Closes the rear right side of a bench machine's base, and comes off for service.

- Datum: floor's top, on the base's centre line; lengths run from the cover's middle.
- Length available: 405, up to the next cover.
- Floor: three holes of 4.5 for screws from below, 156.5 out, at 0 and 135 to either side.
- Two upright frame plates stand inside, at the ends. From 146.5 out their undersides lie 2 above the floor. Their edges rise at 165.5 to 31 up, lean in by 30° to 75 up, and run level to 100.5.
- Deck: edge 100 out, top 76.5 up.
- A support 10 thick stands against the deck's edge, from 166 on one side of the middle to 184 on the other.
- The opposite side of the base, where the support lies the other way round, will use the same outline with extra openings.
- The machine is carried by hand, so keep it light. 120 a year.

The frame plates already give the section, so a single sheet folded round them closes the side: lip, upright skirt, 30° slope and top flange, with three bends. It is 5052-H32, 1.5 mm thick, which folds well and weighs about 0.21 kg; steel would be nearly three times that. It is laser cut and powder coated.

The bottom lip is 20 mm wide and lies on the floor. Three 5.4 mm holes take press-in M4 nuts, so the screws come from below and no head shows. The top flange lies level with the deck and stops 0.5 mm short of it. The cover is 404.5 mm long, which leaves the same gap to its neighbour.

A notch 10 mm deep in the top flange clears the support. The support is off centre, but the notch runs 184.75 mm to both sides of the middle. The outline is therefore symmetrical and fits either side of the base.

The model, in CadQuery:

```python
"""Long cover. Origin at the middle of its length, on the base's centre line, 33.5 below the floor's top."""

import math
import cadquery as cq

SHEET = 1.5
BEND_R = 1.5
CLINCH_HOLE = 5.4
BASE_W = 335
FOOT_H = 22
BAR_T = 10
PAN_Z = FOOT_H + BAR_T
FLOOR_Z = PAN_Z + SHEET
DECK_W, DECK_T, DECK_Z = 200, 10, 110
UNDER_DECK = DECK_Z - DECK_T
SHOULDER_Z, SHOULDER_ANGLE = 65, 30
SHOULDER_IN = (DECK_Z - SHOULDER_Z) * math.tan(math.radians(SHOULDER_ANGLE))
COVER_LIP, COVER_GAP, COVER_SEAM_X = 20, 0.5, -405
COVER_SCREW_Y = (BASE_W - COVER_LIP) / 2 - 1
LENGTH = -COVER_SEAM_X - COVER_GAP
HOLES_X = (-135, 0, 135)
SUPPORT_X, SUPPORT_L, SUPPORT_T = -193, 350, 10

half = BASE_W / 2
lip_y = half - COVER_LIP
deck_y = DECK_W / 2 + COVER_GAP

# Corners of the folded sheet in (y, z), from the lip up to the deck
outer = [
    (half, FLOOR_Z),
    (half, SHOULDER_Z),
    (half - SHOULDER_IN, DECK_Z),
]
inner = [
    (half - SHEET, FLOOR_Z + SHEET),
    (half - SHEET, SHOULDER_Z - SHEET * math.tan(math.radians(SHOULDER_ANGLE / 2))),
    (
        half - SHOULDER_IN - SHEET * math.tan(math.radians((90 - SHOULDER_ANGLE) / 2)),
        DECK_Z - SHEET,
    ),
]

cover = (
    cq.Workplane("YZ")
    .polyline(
        [(lip_y, FLOOR_Z), *outer, (deck_y, DECK_Z)]
        + [(deck_y, DECK_Z - SHEET), *inner[::-1], (lip_y, FLOOR_Z + SHEET)]
    )
    .close()
    .extrude(LENGTH / 2, both=True)
)

# Bends
for corners, radius in ((outer, BEND_R + SHEET), (inner, BEND_R)):
    for y, z in corners:
        cover = cover.edges(cq.selectors.NearestToPointSelector((0, y, z))).fillet(radius)

# Screw holes in the lip
holes = (
    cq.Workplane("XY", origin=(0, COVER_SCREW_Y, FLOOR_Z))
    .pushPoints([(x, 0) for x in HOLES_X])
    .circle(CLINCH_HOLE / 2)
    .extrude(SHEET)
)
cover = cover.cut(holes)

# clears the plate support on either side
reach = SUPPORT_X + SUPPORT_L / 2 + LENGTH / 2 + 0.5
clearance = cq.Workplane("XY", origin=(0, 0, UNDER_DECK)).box(
    2 * reach,
    DECK_W / 2 + SUPPORT_T + COVER_GAP,
    DECK_T,
    centered=(True, False, False),
)

result = cover.cut(clearance)
```
